A frame gripper for car panels needs a cross rail at its top, carrying one suction cup and two hooks.

Places are along the rail from its middle:
- two uprights of slotted 30 mm profile cross it on the panel's side at −360 and +360 mm, each joined by one M6 screw through the rail
- the cup's holder stands on its upper face at +80 mm, the hooks' holders at −250 and +500 mm; each has a tongue 7.9 mm wide that must keep it from turning, and is held by one M6 screw from below

The panel weighs up to 10 kg; assume all of it hangs between the uprights. Users will want to add or move fittings. The gripper has to pass a rack opening 1,300 mm wide, and every gram counts against the robot's payload. Build rate: 1,500 a year.

Users want to move fittings, so I take stock aluminium profile, 30 × 30 mm with an 8 mm slot in each side. It matches the uprights, needs no tooling and comes anodised; only sawing and drilling remain.

Is 30 mm enough? With 98 N at the middle of the 720 mm span the moment is 98 × 0.72 / 4 = 17.6 N m. The section has roughly 3.7 cm⁴, so the stress is about 7 MPa and the sag 0.3 mm, far less than a suction cup gives. A heavier profile would only eat payload.

The rail is 1,124 mm long and so clears the rack opening. Five cross holes of 6.4 mm pass right through it: two for the uprights and, square to them, three for the holders. All run down the middle of the slots, where the holders' tongues sit and stop them from turning. New fittings can go anywhere along the slots on T-slot nuts of the kind that swings in through the slot's mouth; nuts slid in from the ends stop at the first screw across the slot. These three holders don't slide, as their screws pass through the rail: to move one, drill another 6.4 mm hole at its new place.

The part in CadQuery (millimetres):

```python
"""Top rail, drawn along z from its middle; the uprights lie toward +x, and its upper face is toward -y."""

import math
import cadquery as cq


def polar(r, angle):
    return r * math.cos(math.radians(angle)), r * math.sin(math.radians(angle))


def turned_by(outline, angle):
    return [polar(math.hypot(u, v), math.degrees(math.atan2(v, u)) + angle) for u, v in outline]


PROFILE = 30
SLOT = 8
SLOT_LIP = 2.2
SLOT_DEPTH = 9
PROFILE_BORE = 6.8
RAIL_HALF = 562
UPRIGHT_Y = 360
RAIL_HOLE = 6.4
HOLDERS = [(0, 80, 1), (3, -555, -1), (3, -115, -1), (3, 320, -1)]  # rail (0 is the top one), place along it, above or below it
HOOKS = [(0, -250, 1), (0, 500, 1)]


def profile_outline():
    """30 x 30 with four T-slots of 8 mm."""
    h, lip, floor = PROFILE / 2, PROFILE / 2 - SLOT_LIP, PROFILE / 2 - SLOT_DEPTH
    half = [(floor, 4.2), (floor + 4, 8.2), (lip, 8.2), (lip, SLOT / 2 + 0.1), (h, SLOT / 2 + 0.1), (h, h - 2), (h - 0.27, h - 1)]
    return [p for a in (0, 90, 180, 270) for p in turned_by([(u, -v) for u, v in half[::-1]] + half, a)]


def block_spots(rail):
    return [y for k, y, _ in HOLDERS + HOOKS if k == rail]


across = (-UPRIGHT_Y, UPRIGHT_Y)
upward = block_spots(0)

part = (
    cq.Workplane("XY")
    .polyline(profile_outline())
    .close()
    .extrude(RAIL_HALF, both=True)
    .cut(cq.Workplane("XY").circle(PROFILE_BORE / 2).extrude(RAIL_HALF, both=True))
)
for plane, places in (("YZ", across), ("XZ", upward)):
    holes = (
        cq.Workplane(plane)
        .pushPoints([(0, z) for z in places])
        .circle(RAIL_HOLE / 2)
        .extrude(PROFILE, both=True)
    )
    part = part.cut(holes)

result = part
```
